- Holds an outward-opening service door, 900 × 1,425 mm, between 95 and 110 degrees open.
- Datum: hinge-side edge of the opening at the outer skin; x along the sill, y inward. The hinge axis is at (0, -8).
- Pivot: an 8 mm rivet in the sill at (225, 66).
- Catch: a tooth on the door, 14 wide and 2 thick, standing up 8 mm. With the door shut it is at (300, 41).
- Stowed, the stay lies on a ledge 33 mm wide, inside the shut door.
- Load: wind of 12 m/s, 128 N at the door's middle, either way.
- It must not drop off when the door rattles. Outdoors.
- Both hands of door; 600 a year.

With 450 mm from rivet to catch, the triangle of hinge, pivot and tooth closes at 103 degrees. The wind then puts 128 × 450 / 148 = 390 N into the stay.

It is a flat bar, 30 × 4 mm, laser cut from S235 and zinc plated. Being flat, it turns over to serve the other hand, and 30 mm fits the ledge.

The catch is a T-shaped slot. The stay swings in sideways and the tooth enters through a 15 mm mouth. The slot behind is 28 mm long, so that a push or pull can slide the tooth 6.5 mm past the mouth's edge, where the stay can't swing off. The tooth keeps about 14 mm of play along the slot for this, which lets the door move 29 mm at the tooth, from 100 to 106 degrees.

The rattling of the door sets the mouth's width. An opening door carries the tooth 1.8 mm toward the mouth for each 1 mm along the slot. Coming from the inner end, the tooth crosses 1.8 mm with no edge under it and sinks 3.3 mm if the stay doesn't follow; its outer end has 4.8 mm in hand, so it catches on the far edge. With a 17 mm mouth it would cross 3.8 mm, sink 6.9 mm and miss that edge by 2.1 mm. At 15 mm the tooth still enters with 1.2 mm to spare.

The weakest place is the 11 mm strip beside the mouth. A pull draws the tooth, which stands 19 degrees askew in the slot, toward the mouth until its side rests on the mouth's edge. Its tip then bears on the slot's end 1.8 mm off the bar's middle, 11.3 mm from the strip's middle, and the strip sees 390 / 44 + 390 × 11.3 / 81 = 63 MPa. Pushed, the bar would buckle near 1,600 N.

The model, in build123d:

```python
"""Door stay. A push or pull on the door lodges the tooth in an end of the slot, where the stay can't swing off it.

The origin is the rivet's axis, at half the thickness; x runs to the catch, and the mouth opens toward -y.
"""

from build123d import *

STAY_L = 450
STAY_W = 30
STAY_T = 4
STAY_RIVET_D = 8
STAY_MOUTH = 15  # at 17 the tooth, 14 wide, could slip out past the far edge
STAY_SLOT = (28, 8)
ADD, CUT = Mode.ADD, Mode.SUBTRACT
X, Y, Z = Vector(1, 0, 0), Vector(0, 1, 0), Vector(0, 0, 1)
WAY = {"X": X, "Y": Y, "Z": Z}


def both(half, middle=0):
    return (middle - half, middle + half)


def mid(span):
    return sum(span) / 2


def across(axis, at):
    return {"X": Plane.YZ.offset(at), "Y": Plane.XZ.offset(-at), "Z": Plane.XY.offset(at)}[axis]


def pull(sketch, axis, span, mode=ADD):
    extrude(sketch, amount=span[1] - span[0], dir=WAY[axis], mode=mode)


def pads(axis, span, size, centres=((0, 0),), radius=0, mode=ADD):
    with BuildSketch(across(axis, span[0])) as sketch:
        with Locations(*centres):
            RectangleRounded(*size, radius) if radius else Rectangle(*size)
    pull(sketch.sketch, axis, span, mode)


def windows(axis, span, size, centres=((0, 0),), radius=0):
    pads(axis, span, size, centres, radius, CUT)


def bosses(axis, span, d, centres=((0, 0),), bore=0, mode=ADD):
    with BuildSketch(across(axis, span[0])) as sketch:
        with Locations(*centres):
            Circle(d / 2)
            if bore:
                Circle(bore / 2, mode=CUT)
    pull(sketch.sketch, axis, span, mode)


def holes(axis, span, d, centres=((0, 0),)):
    bosses(axis, span, d, centres, mode=CUT)


STAY_HOLE = STAY_RIVET_D + 0.2

bar = (-STAY_W / 2, STAY_L + STAY_W)
with BuildPart() as part:
    pads("Z", both(STAY_T / 2), (bar[1] - bar[0], STAY_W), [(mid(bar), 0)], 10)
    holes("Z", both(STAY_T), STAY_HOLE)
    windows("Z", both(STAY_T), STAY_SLOT, [(STAY_L, 0)])
    windows("Z", both(STAY_T), (STAY_MOUTH, STAY_W), [(STAY_L, -STAY_W / 2)])

result = part.part
```
